- Carries a small 24 V terminal block inside a washfountain's pedestal, facing the plumber at the front.
- It hangs from the level underside of a backsplash, at the front edge of an opening that is 52 mm deep. Water may drip through this opening.
- Two 1/4-20 clip nuts sit on that edge, 0.7 mm thick under the sheet. Their threads are 13 mm in front of the edge and 76 mm apart.
- Block: 58 mm wide, 24 mm high, 14 mm deep, with two mounting holes 44 mm apart. Wires enter from above and below.
- Load: the block and the tug of its wires.
- Humid, 5 to 50 °C; 600 a year.

Drips are the main concern, so the plate is also the block's shelter. It is an angle of 1.5 mm 304: the flange reaches 26 mm forward under the backsplash and roofs the 14 mm deep block, and the web hangs at the opening's edge, between block and drips.

The web is 62 mm high. With the block centred 38 mm down, about 24 mm stays free above it for wires and a screwdriver. A width of 100 mm takes the two screws at 76 mm with 12 mm to each end.

Laser cutting and one bend, with a 1.5 mm inside radius, make it without a tool of its own. The two holes are 7.5 mm for 6.35 mm screws, driven from below, and lie 13 mm from the web's front face, clear of the bend. The block goes on weld studs, so the web has no holes that could let water through.

CAD program (OpenSCAD, mm):

```openscad
// Terminal plate.

$fn = 96;

T = 1.5;
FOLD_R = 1.5;
SCREW_HOLE = 7.5;
CLIP_REACH = 13;
PLATE_W = 100;
PLATE_H = 62;
PLATE_FLANGE = 26;
PLATE_SCREWS = 76;

eps = 0.01;

// Points of an arc around the centre of the fold
function fold_arc(r, from, to) = [
    for (i = [0 : $fn / 4])
        let (a = from + (to - from) * i / ($fn / 4))
        [-FOLD_R + r * cos(a), -FOLD_R - T + r * sin(a)]
];

// Section of folded sheet
module section() {
    polygon(concat(
        [[-PLATE_FLANGE, 0]],
        fold_arc(FOLD_R + T, 90, 0),
        [[T, -PLATE_H], [0, -PLATE_H]],
        fold_arc(FOLD_R, 0, 90),
        [[-PLATE_FLANGE, -T]]
    ));
}

module plate() {
    difference() {
        rotate([90, 0, 0])
            linear_extrude(height = PLATE_W, center = true)
                section();

        // Screw holes
        for (y = [-PLATE_SCREWS / 2, PLATE_SCREWS / 2])
            translate([-CLIP_REACH, y, -T - eps])
                cylinder(d = SCREW_HOLE, h = T + 2 * eps);
    }
}

plate();
```
